One of nine parallel strands in a motor coil. Radii are from the motor's axis.

- The tooth is 6 mm high. Its stem is 2.7 mm wide from radius 7.7 to 13 mm, then widens to 4.8 mm at the shoe, at 16.25 mm. A 0.12 mm coating covers it.
- The strands lie three wide and three high. This one is in the bottom row, nearest the axis; the other eight follow the same path beside and above it.
- The next tooth stands at 30° and carries an equal coil, so each has the slot up to the 15° line.
- 13 turns; start and finish both leave at the base end of the tooth.
- Resistance of this strand: 0.12 ohm at most, cold.
- Surroundings: hot, in moving air.
- 120,000 a year.

Resistance picks the wire. Thirteen turns come to about 0.28 m, and 0.25 mm copper gives 0.0172 × 0.28 / 0.049 = 0.10 ohm. A 0.2 mm wire would give 0.15 ohm and fail. It is enamelled and wound directly on the tooth.

The strand starts at radius 8.4 mm, where three rows reach 2.22 mm from the tooth's centreline and the slot's half ends at 2.25 mm. It runs out to the shoe, advancing 0.86 mm a turn to leave room for the two strands beside it, then comes back on top of the first layer.

It stops at 11.15 mm, because there six rows fill 2.97 of 2.99 mm. Going further in would hit the next coil.

Thirteen whole turns make 26 passes through the slots, an even number, so both ends come out at the base. The first bends have a 0.3 mm radius, close round the coated edge.

The model, in CadQuery:

```python
"""Coil strand 1."""

import math
import cadquery as cq

SHEET_T, SHEETS = 0.2, 30  # the steel sheets stacked to make the tooth
STACK_H = SHEETS * SHEET_T
SHOE_FROM = 16.25
STEM_W = 2.7
FLARE_FROM, FLARE_W = 13, 4.8  # the stem widens into its shoe
CORE_COAT = 0.12
WIRE_D, STRAND_PITCH = 0.25, 0.28
ABREAST, TIERS, TAIL_L = 3, 3, 0.2
FIRST_BEND_R = 0.3  # of the first layer round the coated edge, and its height over the tooth's end
SLOT_RISE, END_RISE = 0.25, 0.32  # from layer to layer: nested in the slot, enamel on varnished enamel at the ends
RUNS = [(15, 8.4, 14.45, 0), (2, 15.45, 15.45, 0), (9, 15, 11.15, TIERS)]


def stem_side(x):
    return STEM_W / 2 + max(x - FLARE_FROM, 0) / (SHOE_FROM - FLARE_FROM) * (FLARE_W - STEM_W) / 2


def slot_passes(strand):
    """Each pass of a strand through a slot: x, y and its layer. The middle tier nests between the other two."""
    tier, file = divmod(strand, ABREAST)
    passes = []
    for count, first, last, under in RUNS:
        for k in range(count):
            x, layer = first + (last - first) * k / (count - 1) + (file - tier % 2 / 2) * STRAND_PITCH, under + tier
            passes.append((x, -(-1) ** len(passes) * (stem_side(x) + CORE_COAT + WIRE_D / 2 + layer * SLOT_RISE), layer))
    return passes


def strand_bends(strand):
    """Start, middle and end of each quarter bend, two to an end turn; the tooth lies along x, from z = 0 to STACK_H."""
    passes, bends = slot_passes(strand), []
    for k, (one, following) in enumerate(zip(passes, passes[1:])):
        out, face = (cq.Vector(0, 0, -1), 0) if k % 2 else (cq.Vector(0, 0, 1), STACK_H)
        first, second = (cq.Vector(x, y, face) + out * (FIRST_BEND_R + following[2] * END_RISE) for x, y, _ in (one, following))
        over = (second - first).normalized()
        for corner, layer, come, go in ((first, one[2], out, over), (second, following[2], over, -out)):
            r = FIRST_BEND_R + layer * END_RISE
            bends.append((corner - come * r, corner + (go - come) * r * (1 - math.sqrt(0.5)), corner + go * r))
    return bends


def tips(strand):
    """The tips of a strand's start and finish."""
    passes = slot_passes(strand)
    return cq.Vector(*passes[0][:2], -TAIL_L), cq.Vector(*passes[-1][:2], -TAIL_L)


def make_coil_strand(strand):
    start, finish = tips(strand)
    path, here = [], start
    for bend in strand_bends(strand):
        path.append(cq.Edge.makeLine(here, bend[0]))
        path.append(cq.Edge.makeThreePointArc(*bend))
        here = bend[2]
    path.append(cq.Edge.makeLine(here, finish))
    return (
        cq.Workplane("XY", origin=start.toTuple())
        .circle(WIRE_D / 2)
        .sweep(cq.Wire.assembleEdges(path), transition="transformed")
    )


result = make_coil_strand(0)
```
